A carton gripper needs a base plate that holds thirty-six suction cups and spreads the vacuum to all of them. The cups are 50 mm across, lift 78 N each and have G1/4 threads 9 mm long; each has a flow check valve that closes when no carton covers the cup. Cartons start at 300 × 400 mm, and the bar should stay within 190 × 720 mm. A lid with a seal closes the top and brings in the vacuum near one end, through a fitting with a 7 mm bore. From the plate's centre, with x across and y along, the robot's mounting uses four M8 screws at x ±26, y ±130 mm and two 10 mm dowels at x ±26, y 0. Cartons weigh up to 30 kg. The robot's payload includes the gripper, so weight matters; 800 a year.

Three rows of twelve cups at 52 mm pitch leave 2 mm between cups and cover 154 × 622 mm, so the plate is 168 × 640 mm. Aluminium 6061-T6 keeps it light, and at 22 mm thick it can be milled from plate in one piece.

One channel, 16 mm wide and 8 mm deep, runs above each row, and two cross channels join the three. Each has 128 mm² of section, over three times that of the 7 mm inlet, so the far cups are not starved. A 300 × 400 mm carton covers 21 cups at most; the check valves close the others, so all thirty-six can share these channels. The G1/4 holes come up from below through the remaining 14 mm, enough for the cups' 9 mm threads.

The channels leave solid strips 36 mm wide between the rows. The M8 threads and dowel holes lie in the middle of these and cut no air path. Twelve M6 threads along the two long edges pull the lid down evenly on its seal.

The model, in CadQuery:

```python
"""Gripper manifold."""

import math
import cadquery as cq

DRILL_POINT, TAP_RUN_OUT = 140, 3  # degrees; pitches drilled beyond a thread
GRIPPER_DOWEL = 10
GRIPPER_DOWELS = [(26, 0), (-26, 0)]
GRIPPER_SCREW = 8
GRIPPER_SCREWS = [(u * 26, v * 130) for u in (1, -1) for v in (1, -1)]
GRIPPER = (168, 640)
GRIPPER_CORNER = 8
MANIFOLD = 22
CUP_PITCH = 52
CUP_ROWS = 3
CUPS_IN_ROW = 12
PIPE_THREAD = 13.157  # G1/4
CHANNEL_WIDE, CHANNEL_DEEP = 16, 8
ROW_END = (CUPS_IN_ROW - 1) / 2 * CUP_PITCH
CROSS_CHANNELS = [(0, CUP_PITCH / 2 - ROW_END), (0, ROW_END - CUP_PITCH / 2)]
LID_SCREW, LID_PITCH, LID_DEPTH = 6, 1, 14
LID_SCREWS = [(x, y) for x in (-74, 74) for y in range(-310, 311, 124)]

# plate with its air channels
manifold = (
    cq.Workplane("XY")
    .box(*GRIPPER, MANIFOLD, centered=(True, True, False))
    .edges("|Z")
    .fillet(GRIPPER_CORNER)
    .faces(">Z")
    .workplane(origin=(0, 0, MANIFOLD))
    .rarray(CUP_PITCH, 1, CUP_ROWS, 1)
    .slot2D(2 * ROW_END + CHANNEL_WIDE, CHANNEL_WIDE, 90)
    .cutBlind(-CHANNEL_DEEP)
    .pushPoints(CROSS_CHANNELS)
    .slot2D(2 * (CUP_PITCH - 4) + CHANNEL_WIDE, CHANNEL_WIDE)
    .cutBlind(-CHANNEL_DEEP)
)

# cup threads, gripper screws and gripper dowels, all through
manifold = (
    manifold
    .rarray(CUP_PITCH, CUP_PITCH, CUP_ROWS, CUPS_IN_ROW)
    .hole(PIPE_THREAD)
    .pushPoints(GRIPPER_SCREWS)
    .hole(GRIPPER_SCREW)
    .pushPoints(GRIPPER_DOWELS)
    .hole(GRIPPER_DOWEL)
)

# lid screws: blind threads with the drill's point below
r = LID_SCREW / 2
drill_r = (LID_SCREW - LID_PITCH) / 2
drill_depth = LID_DEPTH + TAP_RUN_OUT * LID_PITCH
tip = drill_depth + drill_r / math.tan(math.radians(DRILL_POINT / 2))
lid_hole = (
    cq.Workplane("XZ")
    .polyline([(0, 0), (r, 0), (r, -LID_DEPTH), (drill_r, -LID_DEPTH), (drill_r, -drill_depth), (0, -tip)])
    .close()
    .revolve(360, (0, 0), (0, 1))
    .val()
)
lid_holes = (
    cq.Workplane("XY", origin=(0, 0, MANIFOLD))
    .pushPoints(LID_SCREWS)
    .eachpoint(lambda loc: lid_hole.moved(loc))
)

result = manifold.cut(lid_holes)
```
